Design the support that holds a gear rack beside a heavy rail. A pinion on the moving portal climbs along this rack. Measure from the bed's top face (z = 0) and the rail's centreline (y = 0).

- The rack is 4,200 mm long and 28 mm wide, centred on y = 184.5, with nine 9 mm screw holes at 500 mm pitch. Its screws reach 15 mm below it.
- The pinion's axis is upright at y = 125, and its tips reach y = 173. Its lower end is level with the rack's underside.
- That lower end must pass over rail clip bolts whose heads reach z = 57.
- The bed's edge is at y = 200.
- Tooth force: 8 kN along the rack and 2.9 kN away from the pinion, 14.5 mm above the rack's underside.
- Dusty workshop; 40 a year.

The clip bolts set the height. At 65 mm tall, the seat carries the pinion's lower end 8 mm above their heads.

Its width has to fit between the pinion's tips and the edge of the bed. A 20 mm bar centred under the rack spans y = 174.5 to 194.5. That clears the tips by 1.5 mm and leaves 5.5 mm outside for a weld.

The side force bends it like a low wall. If only 200 mm of length works, the stress at the foot is 2,900 x 79.5 / (200 x 20² / 6) ≈ 17 MPa, and the top moves under 0.02 mm.

S235 flat, sawn to 4,200 mm, is strong enough, but its rolled edge is no seat for a rack: half a millimetre out of square across 20 mm would tilt the rack by 1.4° and load its teeth at one end. So a 70 x 20 flat is welded on, and its top is then milled flat and square, down to 65 mm above the bed. The nine M8 holes are drilled and tapped after it is welded to the bed, so welding can't pull them out of line. Their threads are 18 mm deep, for screws that enter 15 mm.

CAD program (CadQuery, mm):

```python
"""Rack seat, its foot on z = 0. Here y = 0 is the seat's own middle, which stands 184.5 mm from the rail's centreline."""

import cadquery as cq

PITCH = {3: 0.5, 4: 0.7, 5: 0.8, 6: 1, 8: 1.25, 10: 1.5, 12: 1.75, 16: 2, 20: 2.5}  # ISO 261 coarse


def row(pitch, count, middle=0):
    return [middle + pitch * (k - (count - 1) / 2) for k in range(count)]


def grid(xs, ys):
    return [(x, y) for x in xs for y in ys]


RACK_L = 4200
RACK_SCREWS = row(500, 9)
RACK_SEAT_W, RACK_SEAT_H = 20, 65  # the pinion's tips pass clear of it


def sink(body, points, diameter, depth):
    """A flat-bottomed hole down from the top face at each point."""
    return body.faces(">Z").workplane(origin=(0, 0, 0)).pushPoints(points).hole(diameter, depth)


def tap(body, points, size, depth):
    """A blind thread down from the top face at each point, drilled three pitches deeper."""
    body = sink(body, points, size, depth)
    return sink(body, points, size - PITCH[size], depth + 3 * PITCH[size])


part = cq.Workplane("XY").box(RACK_L, RACK_SEAT_W, RACK_SEAT_H, centered=(True, True, False))
part = tap(part, grid(RACK_SCREWS, [0]), 8, 18)

result = part
```
